- Gives lift to the upper rear of a tilting camera head, at least 0.45 kg in sea water from each of two alike.
- Datum: the tilt axis and the head's mid-width.
- Inside: a pressure housing, 154 mm in diameter.
- Outside: a removable cover with a bore of 254 mm, which narrows beyond 84 mm from mid-width.
- Front: screw heads of the sonar's mount reach back to 52.8 mm ahead of the axis. They must be free once the cover is off.
- Middle: the sonar's lead and plug need 10 mm to each side of mid-width.
- Below: another float begins 0.5 mm under the axis.
- Pressure 10 MPa, in sea water.
- 120 a year.

At 10 MPa ordinary foam collapses, so the block is syntactic foam of 0.35 g/cm³, rated for 1,000 m. It is milled from a slab: the profile is the same all through, so one contour cut makes it.

The profile is part of a ring, from 77.5 to 126.9 mm radius. It runs from just above the axis at the rear, over the top, to 50 mm ahead of the axis. That front face clears the sonar's screw heads by 2.8 mm. The area is about 105 cm², and at 73 mm width the block has 0.77 litres. Its lift is 0.77 x (1.025 - 0.35) = 0.52 kg.

Two blocks, from 10 to 83 mm on each side, leave a 20 mm channel for the lead and stop before the cover narrows. The same shape serves both sides. The outer gap is only 0.1 mm, for bonding to the cover; the inner one is 0.5 mm. The float thus lifts off with the cover and frees the sonar's screws.

CAD program (FreeCAD, mm):

```python
"""Upper head float. It lifts off with the upper cover, which frees the sonar's screws.

x runs aft and y up from the tilt axis; z runs across the head from a side face of the block, not from mid-width.
"""

import FreeCAD as App
import Part
from FreeCAD import Vector

FLOAT_GAP = 0.5
HEAD_FLOAT_W = (83, 85.5)
SONAR_LEAD_ROOM = 10
DRUM_R = 129
DRUM_WALL = 2
SONAR = (118, 59, 63)
SONAR_AT = (0, -87.5, 58)
HOUSING_D = 154


def head_float(width, inside, outside, *corners):
    """Foam between housing and drum cover, with a gap to each; its corners in (x, y)."""
    ring = Part.makeCylinder(DRUM_R - DRUM_WALL - outside, width).cut(
        Part.makeCylinder(HOUSING_D / 2 + inside, width)
    )
    points = [Vector(x, y, 0) for x, y in corners]
    outline = Part.Face(Part.makePolygon(points + points[:1]))
    return ring.common(outline.extrude(Vector(0, 0, width)))


SONAR_BACK = SONAR_AT[1] + SONAR[1] / 2

result = head_float(HEAD_FLOAT_W[0] - SONAR_LEAD_ROOM, FLOAT_GAP, 0.1, (SONAR_BACK + 8, 50), (0, FLOAT_GAP), (DRUM_R, FLOAT_GAP), (DRUM_R, DRUM_R), (SONAR_BACK + 8, DRUM_R))
Part.show(result)
```
